Cables must cross above a drive motor that moves, without resting on it. One support is needed over each of a robot's two drive motors.

Heights are from the top of the steel floor plate, and lengths from the motor's axis, forward positive. With its rocking, the motor fills ±44 mm lengthwise and reaches height 115. Its plugs come out forward to 58 mm, and their cables need the space beyond. A cross plate ends at −82. Sideways, 45 mm is free.

The loom arrives at a height between 155 and 170, up to 26 mm wide and 19 high, and runs from −50 to about 90. It weighs up to 1 kg; count three times that at floor steps. The floor plate can be tapped for M4. 600 a year.

Only the strip behind the motor is free for a foot, because the plugs need the space in front. So the tray stands on one leg: a Z of 3 mm DC01, laser-cut, bent twice and zinc plated.

The foot lies between −79 and −50 mm, with two M4 screws at −71. The upright passes the motor with 6 mm to spare. The arm's top is at 163.5 mm and runs forward to 90, with 45 mm of air over the motor at the top of its travel.

The strip is 40 mm wide, enough for the 26 mm loom and the tie holes beside it. With 30 N at the middle of the arm, 70 mm from the upright, the bend sees 2.1 N m, or 35 MPa.

The loom is tied down near both ends of the arm. Each tie has a pair of 6.6 mm holes, 27.3 mm apart, so the strap comes down close beside the cables.

The model, in CadQuery:

```python
"""Cable tray. x = 0 is the upright's front face, 50 mm behind the motor's axis, and z = 0 the top of the floor plate.
FLOOR and CABLE_TRAY_TOP are heights above the ground."""

import cadquery as cq

SIDES = (1, -1)  # left, right
CLEAR = {3: 3.4, 4: 4.5, 5: 5.5, 6: 6.6, 8: 9, 10: 11}  # ISO 273 clearance holes


def mirrored(points):
    return [(x, side * y) for x, y in points for side in SIDES]


GROUND_CLEARANCE = 25
BASE_T = 5
FLOOR = GROUND_CLEARANCE + BASE_T
THICK = 3
CABLE_TRAY_W = 40
CABLE_TRAY_TOP = 193.5
CABLE_TRAY_FOOT = 29
CABLE_TRAY_ARM = 140
CABLE_TRAY_SCREWS = mirrored([(-21, 11)])
CABLE_TRAY_TIES = (25, 125)
TIE_LOOP = (26, 22)
TIE_STRAP = (4.8, 1.3)
TIE_HOLES = mirrored([(0, (TIE_LOOP[0] + TIE_STRAP[1]) / 2)])

HEIGHT = CABLE_TRAY_TOP - FLOOR
CABLE_TRAY_OUTLINE = [
    (-CABLE_TRAY_FOOT, 0),
    (0, 0),
    (0, HEIGHT - THICK),
    (CABLE_TRAY_ARM, HEIGHT - THICK),
    (CABLE_TRAY_ARM, HEIGHT),
    (-THICK, HEIGHT),
    (-THICK, THICK),
    (-CABLE_TRAY_FOOT, THICK),
]

# The strip, with its bends rounded inside and outside
tray = (
    cq.Workplane("XZ")
    .polyline(CABLE_TRAY_OUTLINE)
    .close()
    .extrude(CABLE_TRAY_W / 2, both=True)
    .edges(
        cq.selectors.NearestToPointSelector((-THICK, 0, THICK))
        + cq.selectors.NearestToPointSelector((0, 0, HEIGHT - THICK))
    )
    .fillet(THICK)
    .edges(
        cq.selectors.NearestToPointSelector((0, 0, 0))
        + cq.selectors.NearestToPointSelector((-THICK, 0, HEIGHT))
    )
    .fillet(2 * THICK)
)

# Screw holes in the foot and cable tie holes in the arm
tray = (
    tray.faces(">Z")
    .workplane(origin=(0, 0, 0))
    .pushPoints(CABLE_TRAY_SCREWS)
    .hole(CLEAR[4])
    .faces(">Z")
    .workplane(origin=(0, 0, 0))
    .pushPoints([(x + dx, y) for x in CABLE_TRAY_TIES for dx, y in TIE_HOLES])
    .hole(CLEAR[6])
)

result = tray
```
